Each of a robot's six joints has a port where a fitter seats a measuring probe to set the joint's zero. We need the insert for that port.

The port is an M16 × 1.5 thread, at least 20 mm deep, in cast iron, with a flat spot face of 26 mm. Behind some ports there is grease, which must not get out. The probe has a round nose of just under 8 mm, goes 10 mm in, and needs a firm stop for its depth. It reads a sprung gauge pin in the insert, which falls into a notch when the joint is at zero.

The insert stays in the robot for life, in wet and dusty halls, and is screwed in with an ordinary 8 mm hexagon key. With six to a robot, that makes 1,800 a year.

At 1,800 a year this should come off a two-spindle bar lathe complete, with one further operation. I choose 303 stainless, which cuts freely and needs no coating against the wet.

The insert is 26 long. A collar, 22 across and 6 high, seats on the spot face and sets the depth. Under it a 3 mm relief of 13.8 lets the collar pull down flat, and 17 mm of M16 × 1.5 follows.

The probe's nose and the key share one opening. A blind bore of 8 goes 10 deep from the top, and its first 6 mm is broached to a hexagon for an 8 mm key. The probe is guided by the flats and then by the round bore, and stops at the bottom of it.

An O-ring on the gauge pin keeps grease from coming through the insert; flange sealant closes the thread. At the relief the wall is still 2.9 mm.

A closed insert would only seat the probe and couldn't set a zero, so a 4 mm reamed hole leads the gauge pin through the floor. The pin's spring and seal need a chamber 11 deep. An insert that reached 12 mm below the collar would have only 5.6 mm for it under the drill point; this one reaches 20, which the port's thread allows, and has 13.6.

The chamber is 6.5 across and is bored from below. The spring takes 5 mm of its depth with the pin out and 3 with it in, the pin's collar takes 3.6, and a pressed bush of 2.4 keeps them in and guides the pin's nose. The pin is a piece of its own. I ask its designer for hardened stainless, 4 across, with a collar of 6.4 that is grooved down to 4 for a 4 × 1.5 O-ring; the chamber squeezes this by 17%. The pin's top must stay below the probe's stop, and its nose be as long as the joint's notch needs. The spring must push with at least 5 N, since the ring drags with about 3.

CAD program (OpenSCAD, mm):

```openscad
// Zeroing cartridge.

$fn = 96;
eps = 0.01;

LEAD = 0.5;  // lead-in chamfer
DRILL_POINT = 118;

PLUG_M = 16;
START = -20;
HEAD_D = 22;
HEAD_END = 6;
GROOVE_D = PLUG_M - 2.2;
GROOVE_WIDTH = 3;

across = 8;  // socket, across flats
deep = 6;
BORE_DEPTH = 10;  // probe's bore
CHAMBER_D = 6.5;  // also holds the pin's collar with its O-ring, and a pressed bush
CHAMBER_DEPTH = 11;
PIN_D = 4;  // runs out in the drill point of the probe's bore
PIN_DEPTH = 15;

function point_of(d) = d / 2 / tan(DRILL_POINT / 2);

// A solid of revolution about z, from (diameter, z) corners
module turned(points) {
    rotate_extrude()
        polygon([for (p = points) [p[0] / 2, p[1]]]);
}

module blank() {
    turned([
        [0, START],
        [PLUG_M - 2 * LEAD, START],
        [PLUG_M, START + LEAD],
        [PLUG_M, -GROOVE_WIDTH],
        [GROOVE_D, -GROOVE_WIDTH],
        [GROOVE_D, 0],
        [HEAD_D - 2 * LEAD, 0],
        [HEAD_D, LEAD],
        [HEAD_D, HEAD_END - LEAD],
        [HEAD_D - 2 * LEAD, HEAD_END],
        [0, HEAD_END]
    ]);
}

module spring_chamber() {
    turned([
        [0, START - 1],
        [CHAMBER_D + 2 * LEAD, START - 1],
        [CHAMBER_D + 2 * LEAD, START],
        [CHAMBER_D, START + LEAD],
        [CHAMBER_D, START + CHAMBER_DEPTH],
        [0, START + CHAMBER_DEPTH]
    ]);
}

module gauge_pin() {
    translate([0, 0, START - 1])
        cylinder(d = PIN_D, h = PIN_DEPTH + 1);
}

module probe_bore() {
    bottom = HEAD_END - BORE_DEPTH;
    turned([
        [0, bottom - point_of(across)],
        [across, bottom],
        [across, HEAD_END + 1],
        [0, HEAD_END + 1]
    ]);
}

module socket() {
    translate([0, 0, HEAD_END - deep])
        cylinder(r = (across / 2 + 0.05) / cos(30), h = deep + eps, $fn = 6);
}

difference() {
    blank();
    spring_chamber();
    gauge_pin();
    probe_bore();
    socket();
}
```
